- Links two AA cells in series across one end of their holder: it joins one cell's plus contact to the other cell's minus end, and presses on the latter.
- Datum: the plus contact's axis on the end wall. The minus cell's axis is 15.7 mm to the side.
- At the plus contact a 3 mm brass eyelet clamps the wire flat on the wall; the grip allows 0.6 mm.
- The minus cell's end stands 3.2 mm from the wall with the longest cell, and about 1 mm further with the shortest. It needs at least 3 N.
- The bay is 14.6 mm wide. The divider between the bays is open only within 1.9 mm of the wall, and from 2.5 mm above the cells' axes.
- Over the plus contact a ramp stands out 0.9 mm from the wall. It begins 2.9 mm above the axis and reaches 2.9 mm to each side. Beside the contact, 2.9 to 4.1 mm from the axis, shoulders rise to 1.9 mm above it. The wire has to pass between ramp and shoulder.
- Current: 0.8 A at a motor start, on a 3 V supply, so resistance matters.
- 50,000 a year.

A single wire can be eye, link and spring, so there is no joint to add resistance. It is coiled from 0.6 mm spring steel, the thickness that the eyelet clamps, and nickel-plated. About 147 mm of it has 0.09 ohm, which costs 0.07 V at 0.8 A; stainless steel would cost four times as much.

- **Eye:** three quarters of a turn, 3.2 mm inside, round the 3 mm eyelet.
- **Link:** a straight 15.4 mm, from the eye's edge to the upper edge of the coil. It lies flat on the wall, passes 0.3 mm over the shoulder and 0.07 mm under the ramp's corner, and crosses the divider through its opening. If it touches the ramp, the eye can give way by 0.1 mm on the eyelet, but only until the eyelet is set and clamps it.
- **Coil:** four turns that narrow from a radius of 5 to 3 mm and rise 11.2 mm. As a cone the turns sink partly into each other, to about 2 mm, so the longest cell still fits.
- **Force:** about 0.6 N/mm for the first 5 mm. From a little over 3 N the widest turns lie down one after another, and the rest is stiffer. The longest cell presses the coil by 8.6 mm, which takes about 7 N; the shortest gets about 5 N.
- **Tip:** a flat half turn lies on the cell.

CAD program (build123d, mm):

```python
"""Bridge spring.

The origin is on the plus contact's axis, in the middle of the wire and so 0.3 mm off the wall; +z points at the cells.
The minus cell's axis is at (15.4, 3.1). The spring is drawn upside down: up in the holder is 11 degrees off -y.
"""

from math import cos, radians, sin, sqrt
from build123d import *

CELL_R, DIVIDER_T = 7.3, 1.1
BAY_Y = CELL_R + DIVIDER_T / 2
SPRING_WIRE, SPRING_BASE_R, SPRING_TIP_R, SPRING_PITCH, SPRING_TURNS = 0.6, 5, 3, 2.8, 4
SPRING_EYE_R = 1.9


def polar(r, angle):
    return r * cos(radians(angle)), r * sin(radians(angle))


CONE = [(180, round(SPRING_BASE_R - (SPRING_BASE_R - SPRING_TIP_R) * (k + 1) / (2 * SPRING_TURNS), 2), SPRING_PITCH) for k in range(2 * SPRING_TURNS)]
SPRING_COILS = [(180, SPRING_BASE_R, 0), *CONE, (180, SPRING_TIP_R, 0)]
BRIDGE_L = sqrt((2 * BAY_Y) ** 2 - (SPRING_BASE_R - SPRING_EYE_R) ** 2)
SPRING_EYE = [(180, SPRING_EYE_R, 0), (90, SPRING_EYE_R, 0)]
BRIDGE_SPRING = [*SPRING_EYE, BRIDGE_L, *SPRING_COILS]


def wire_points(moves):
    """Points along a wire that starts on +x, winding anticlockwise about the origin."""
    at, heading = Vector(moves[0][1], 0, 0), 90
    points = [at]
    for move in moves:
        if isinstance(move, tuple):
            angle, r, pitch = move
            centre, steps = at + Vector(*polar(r, heading + 90)), angle // 30
            points += [centre + Vector(*polar(r, heading - 90 + 30 * k), pitch * k / 12) for k in range(1, steps + 1)]
            heading += angle
        else:
            points += [at + Vector(*polar(move * k / 12, heading)) for k in range(1, 13)]
        at = points[-1]
    return points


moves = BRIDGE_SPRING

with BuildPart() as spring:
    with BuildLine() as path:
        Spline(*wire_points(moves))
    with BuildSketch(Plane(path.line @ 0, z_dir=path.line % 0)):
        Circle(SPRING_WIRE / 2)
    sweep(path=path.line, binormal=path.line.edge().moved(Pos(0, 0, 1)))

result = spring.part
```
